Design the intermediate shaft of a robot arm's shoulder gearbox. It takes torque from a large gear at one end and drives the output gear at the other.

Positions along the shaft, from the box's arm-side face:
- drawn-cup needle bearing for a 12 mm shaft, -10 to 0, in a blind seat
- output gear, module 1.5, 27 teeth, profile shift -0.3, face 0.5 to 32.5, on a centre distance of 30 mm; the room round our teeth is 24.4 mm in diameter
- needle bearings for a 15 mm shaft, 33.7 to 45.7 and 78 to 90
- driving gear with a 13.1 mm hexagon bore, 90.2 to 107.8; a cover stands at 108

The shaft goes in from the arm side, through both 15 mm bearings. Peak torque at the output gear is 100 N m. None of the bearings has an inner ring. Greased and closed; 25 a year.

A 30 mm centre distance with 27 teeth leaves 13 for the pinion. That few would be undercut, so they get a profile shift of +0.3, which also matches the gear's -0.3. The tips come to 23.4 mm and clear the 24.4 mm room.

I cut the pinion into the shaft, since its 16.65 mm root leaves no wall for a bore. The root stands above the 15 mm neck, so the hob runs out freely.

Needles roll straight on the steel. I therefore use 16MnCr5: turned, hexagon milled, teeth hobbed, case-hardened, and the 12 and 15 mm tracks ground.

The hexagon is 13.05 mm across flats. Its corners end at the 15 mm diameter, so it passes through the needle bearings at assembly. The shaft carries 100 × 13 / 27 = 48 N m, which gives 48,000 / (0.188 × 13.05³) = 115 MPa in the hexagon. The length is 116 mm, 1 mm short of the room at each end.

CAD program (build123d, mm):

```python
"""Shoulder layshaft. The final pinion is cut in it, between two needle bearings.

z = 0 lies in the middle of the box, 54 mm in from its arm-side face; z points away from the arm.
"""

import math
from build123d import *

Z = Vector(0, 0, 1)
BOTH = (1, -1)
CUT = Mode.SUBTRACT


def polar(radius, degrees):
    return radius * math.cos(math.radians(degrees)), radius * math.sin(math.radians(degrees))


LEAD_IN = 0.4
RUN = 0.05  # play of running and clamped fits, on the diameter
NEEDLES = {"HK1210": (12, 16, 10), "HK1512": (15, 21, 12), "HK1712": (17, 23, 12)}
SHOULDER_FINAL = (1.5, 27, 13, 0.3)


def pinion_of(stage):
    return stage[0], stage[2], stage[3]


BOX_X = 54
LAYSHAFT_HEX = 13.1
FINAL_X = (-53.5, -21.5)
BULKHEAD_X = (22, 36)


def outline(points, mode=Mode.ADD):
    area = sum(a[0] * b[1] - a[1] * b[0] for a, b in zip(points, [*points[1:], points[0]]))
    Polygon(*(points if area > 0 else points[::-1]), align=None, mode=mode)


def half_section(start, outside, inside=(), edge=LEAD_IN):
    """A turned piece from z = start: outside and inside are runs of (diameter, z where it ends). Proud corners are chamfered."""
    def stairs(runs):
        starts = [start, *(z for _, z in runs)]
        return [p for (d, z1), z0 in zip(runs, starts) for p in (Vector(d / 2, z0), Vector(d / 2, z1))]

    plain = stairs(outside) + stairs(inside or [(0, outside[-1][1])])[::-1]
    points = []
    for before, here, after in zip([plain[-1], *plain], plain, [*plain[1:], plain[0]]):
        arrive, leave = here - before, after - here
        if edge and here.X > 0 and arrive.cross(leave).Z > 0 and min(arrive.length, leave.length) > 2.4 * edge:
            points += [here - arrive.normalized() * edge, here + leave.normalized() * edge]
        else:
            points.append(here)
    with BuildSketch(Plane.XZ) as half:
        outline([(p.X, p.Y) for p in points])
    return half.sketch


def turned(start, outside, inside=(), edge=LEAD_IN):
    revolve(half_section(start, outside, inside, edge), Axis.Z)


def flats(across, z0, z1):
    """Six flats on a shaft."""
    with BuildSketch(Plane.XY.offset(z0)) as waste:
        Circle(across)
        RegularPolygon(across / 2, 6, major_radius=False, mode=CUT)
    extrude(waste.sketch, z1 - z0, mode=CUT)


def involute(module, teeth, shift, helix=0, backlash=0.1):
    """Teeth of 20 degrees: their base, root and tip radii, and a tooth's half angle by radius."""
    slant, rake = math.cos(math.radians(helix)), math.tan(math.radians(20))
    pressure, pitch_r = math.atan(rake / slant), module * teeth / slant / 2
    base = pitch_r * math.cos(pressure)

    def half_angle(r):
        roll = math.acos(min(base / r, 1))
        return math.degrees((math.pi / 2 + 2 * shift * rake) / teeth - backlash / pitch_r / 2 + math.tan(pressure) - pressure - math.tan(roll) + roll)

    return base, pitch_r + (shift - 1.25) * module, pitch_r + (shift + 1) * module, half_angle


def spur_teeth(module, teeth, shift, z0, z1):
    """The first tooth lies on +x."""
    base, root, tip, half_angle = involute(module, teeth, shift)
    low = max(base, root)
    radii, edges = (low, low + 0.4 * (tip - low), tip), []
    for k in range(teeth):
        middle, step = 360 * k / teeth, 360 / teeth
        for s in BOTH:
            edges.append(Edge.make_three_point_arc(*(polar(r, middle + s * half_angle(r)) for r in radii)))
            if low > root:
                edges.append(Edge.make_line(*(polar(r, middle + s * half_angle(low)) for r in (root, low))))
        edges.append(Edge.make_three_point_arc(*(polar(tip, middle + s * half_angle(tip)) for s in (-1, 0, 1))))
        edges.append(Edge.make_line(polar(root, middle + half_angle(low)), polar(root, middle + step - half_angle(low))))
    extrude(Pos(0, 0, z0) * Face(Wire.combine(edges)[0]), z1 - z0, dir=Z)


end = BOX_X - 1
with BuildPart() as shaft:
    turned(1 - BOX_X - NEEDLES["HK1210"][2], [(12, FINAL_X[0]), (15, end)])
    spur_teeth(*pinion_of(SHOULDER_FINAL), *FINAL_X)
    flats(LAYSHAFT_HEX - RUN, BULKHEAD_X[1], end)

result = shaft.part
```
